A gripper finger on a prosthetic hand swings open because a pin through its link is steered by two straight grooves, one on each side. Taking the middle of the link as datum, the link is 8.7 mm wide with a 5.0 mm hole; the grooves begin 4.6 mm to each side, end at floors 6.5 mm out, and are 2.9 mm wide between their plastic walls. Over one stroke the pin slides 21 mm while the link turns 44° about it. A normal grip loads it with about 40 N, a knock on the fingertip with 250 N; play here shows twelvefold at the tip. The grooves are greased but open to dust, and 180 pins are used yearly.

Sliding and turning happen at once, and a plain round pin would touch each groove wall only along a line. So I split the two jobs: the middle stays round and turns in the link, and each end is a flat shoe that only slides.

Acetal runs well on greased plastic. The pin is turned from rod to 4.96 mm, for 0.04 mm of play in the hole, and the shoes are then milled to 2.8 mm, for 0.1 mm in the grooves. It is 12.7 mm long, 0.15 mm short of each groove's floor. Each shoe is 2 mm long, so exactly the link's 8.7 mm stays round, and the flats keep the pin from turning in the grooves.

The flats are 4.1 mm wide and overlap the walls by 1.75 mm at each end, 14.3 mm² together. That gives 3 MPa in a grip and about 17 MPa in a knock. Both ends have 0.3 mm lead-ins for pushing the pin through the link.

CAD program (CadQuery, mm):

```python
"""Guide pin. It lies along z with one end at z = 0, so the middle of the link is at z = 6.35."""

import cadquery as cq

LEAD_IN = 0.3
LINK_W = 8.7
GUIDE_D = 4.96
GUIDE_L = 12.7
SHOE = 2.8

# A pin with a lead-in at each end
pin = (
    cq.Workplane("XY")
    .circle(GUIDE_D / 2)
    .extrude(GUIDE_L)
    .faces("<Z or >Z")
    .edges()
    .chamfer(LEAD_IN)
)

# Two flats at each end, SHOE apart
flats = (
    cq.Workplane("YZ", origin=(0, 0, GUIDE_L / 2))
    .rarray(GUIDE_D + SHOE / 2, GUIDE_L, 2, 2)
    .rect(GUIDE_D - SHOE / 2, GUIDE_L - LINK_W)
    .extrude(GUIDE_D, both=True)
)

result = pin.cut(flats)
```
